Air at 7 bar drives two pistons down in this cylinder to release a router spindle's tool. Origin: piston axis, lower face; x right, y rearward, mm. Its neighbours span x ±70, y −70 to 78; the lid starts at z 57, with a 99.94 spigot 2 deep. The pistons, 99.8 across, rest at z 10 to 21 and 43 to 54. A 31.84 hub joins them, with a 42 mm step at z 42.5 that must land after 9.5 mm. Release air acts on top of both; return air comes from the lid at (−35,−57.5) to lift the upper one. Passing through: water and seal air, 6 mm, (35,−57.5), (±52.5,−42); vent, (−65,−4.5); cables, 16 mm, (−49,49), and 10 mm, (60,18.5); M5 screws, radius 64.5, −157.5, −107, −73, −27, 38, 80, 115 and 158°. 4 mm dowels below: (0,−63), (35,68). Dozens of strokes a shift. 400 a year.

Two pistons on one axis can both be pushed down only if a fixed wall parts them. I leave that wall in the solid, from z 22 to 33. Its top is 9.5 mm below the hub's step, so it is also the stop.

The block is milled from 6061-T6 billet, and the 100 mm bores are cut from both sides. Hard anodising protects them from the sliding O-rings.

- **Wall:** release air lifts it with 0.7 × π × (50² − 16²) = 4.9 kN. Its 32 mm hole has a groove for the hub's O-ring.
- **Return air:** it runs down beside the bore, across inside the wall through a 4.2 mm hole, and up under the upper piston. The hole has 3.4 mm of metal above and below, and a plug at the front.
- **Sides:** the nearest duct, 10 mm wide, leaves 7.8 mm of metal beside the bore.
- **Lid:** a ring groove outside the upper bore takes its O-ring.

The model, in CadQuery:

```python
"""Cylinder."""

from math import cos, radians, sin
import cadquery as cq


def polar(radius, *angles):
    return [(radius * cos(radians(a)), radius * sin(radians(a))) for a in angles]


HALF, BACK, CORNER, EDGE = 70, 78, 9.5, 0.5
OUTLINE = [(CORNER - HALF, -HALF), (HALF - CORNER, -HALF), (HALF, CORNER - HALF), (HALF, BACK), (-HALF, BACK), (-HALF, CORNER - HALF)]
CYLINDER_H = 57
WATER_IN = (35, -57.5)
WATER_OUT = (52.5, -42)
SEAL_AIR = (-52.5, -42)
RETURN_AIR = (-35, -57.5)
LINES = [WATER_IN, WATER_OUT, SEAL_AIR]
VENT = (-65, -4.5)
TIES = polar(64.5, -157.5, -107, -73, -27, 38, 80, 115, 158)
LINE_D, SEAT_D, SEAT_DEPTH = 6, 10, 1.15  # drillings and their O-ring seats
DOWELS, DOWEL_DEPTH = [(0, -63), (35, 68)], 6.5  # line the cylinder up with the part below
POWER_DUCT, POWER_DUCT_D, SIGNAL_DUCT, SIGNAL_DUCT_D = (-49, 49), 16, (60, 18.5), 10
PLUG_DEPTH = 8
PISTON_D = 100
HUB_D = 32
WALL_BOTTOM = 22
WALL_TOP = 33
HUB_GROOVE_D, HUB_GROOVE_Z, HUB_GROOVE_W = 36.2, 26, 3.2
LID_GROOVE_D, LID_GROOVE_W, LID_GROOVE_DEPTH = 108, 3, 1.5
RETURN_PLUG, BLEED_PLUG = (RETURN_AIR[0], 27.5), (WATER_OUT[1], 11)
# name, kind, face, level, places, d, depth, pitch
CYLINDER_HOLES = [("tie screws", "drill", "+Z", CYLINDER_H, TIES, 5.5, CYLINDER_H, 0),
                  ("water and air", "drill", "+Z", CYLINDER_H, LINES, LINE_D, CYLINDER_H, 0),
                  ("return air", "drill", "+Z", CYLINDER_H, [RETURN_AIR], LINE_D, 32, 0),
                  ("return air inlet", "drill", "+Z", WALL_TOP, [(RETURN_AIR[0], -26)], 5, 8, 0),
                  ("vent", "drill", "+Z", CYLINDER_H, [VENT], 5, CYLINDER_H, 0),
                  ("O-ring seats", "flat", "+Z", CYLINDER_H, LINES + [RETURN_AIR], SEAT_D, SEAT_DEPTH, 0),
                  ("power duct", "drill", "+Z", CYLINDER_H, [POWER_DUCT], POWER_DUCT_D, CYLINDER_H, 0),
                  ("signal duct", "drill", "+Z", CYLINDER_H, [SIGNAL_DUCT], SIGNAL_DUCT_D, CYLINDER_H, 0),
                  ("dowels", "ream", "-Z", 0, DOWELS, 4.05, DOWEL_DEPTH, 0),
                  ("return air cross hole", "drill", "-Y", -HALF, [RETURN_PLUG], 4.2, 45, 0),
                  ("plug", "tap", "-Y", -HALF, [RETURN_PLUG], 5, PLUG_DEPTH, 0.8),
                  ("water bleed", "drill", "+X", HALF, [BLEED_PLUG], 4.2, HALF - WATER_OUT[0], 0),
                  ("plug", "tap", "+X", HALF, [BLEED_PLUG], 5, PLUG_DEPTH, 0.8)]


def mouths(face, level, places):
    """A plane at the mouth of each hole of a row, facing out of the metal."""
    axis = "XYZ".index(face[1])
    normal = tuple(float(face[0] + "1") * (k == axis) for k in range(3))
    return [cq.Plane(origin=(*place[:axis], level, *place[axis:]), normal=normal) for place in places]


def pilot(d, depth, pitch):
    """Diameter and depth of the drill that goes before a tap or reamer."""
    return round(d - (pitch or 0.2), 1), depth + (3 * pitch or 1)


def drill(body, rows):
    for _, kind, face, level, places, d, depth, pitch in rows:
        for mouth in mouths(face, level, places):
            body = body.cut(cq.Workplane(mouth).circle(d / 2).extrude(-depth))
            if kind in ("tap", "ream"):
                pilot_d, pilot_depth = pilot(d, depth, pitch)
                body = body.cut(cq.Workplane(mouth).circle(pilot_d / 2).extrude(-pilot_depth))
    return body


bore = (
    cq.Workplane("XZ")
    .polyline([
        (0, 0),
        (PISTON_D / 2 + EDGE, 0),
        (PISTON_D / 2, EDGE),
        (PISTON_D / 2, WALL_BOTTOM),
        (HUB_D / 2, WALL_BOTTOM),
        (HUB_D / 2, HUB_GROOVE_Z),
        (HUB_GROOVE_D / 2, HUB_GROOVE_Z),
        (HUB_GROOVE_D / 2, HUB_GROOVE_Z + HUB_GROOVE_W),
        (HUB_D / 2, HUB_GROOVE_Z + HUB_GROOVE_W),
        (HUB_D / 2, WALL_TOP - EDGE),
        (HUB_D / 2 + EDGE, WALL_TOP),
        (PISTON_D / 2, WALL_TOP),
        (PISTON_D / 2, CYLINDER_H - EDGE),
        (PISTON_D / 2 + EDGE, CYLINDER_H),
        (0, CYLINDER_H),
    ])
    .close()
    .revolve(360, (0, 0, 0), (0, 1, 0))
)

lid_groove = (
    cq.Workplane("XY", origin=(0, 0, CYLINDER_H))
    .circle((LID_GROOVE_D + LID_GROOVE_W) / 2)
    .circle((LID_GROOVE_D - LID_GROOVE_W) / 2)
    .extrude(-LID_GROOVE_DEPTH)
)

cylinder = (
    cq.Workplane("XY")
    .polyline(OUTLINE)
    .close()
    .extrude(CYLINDER_H)
    .faces("<Z or >Z")
    .edges()
    .chamfer(EDGE)
    .cut(bore)
    .cut(lid_groove)
)

result = drill(cylinder, CYLINDER_HOLES)
```
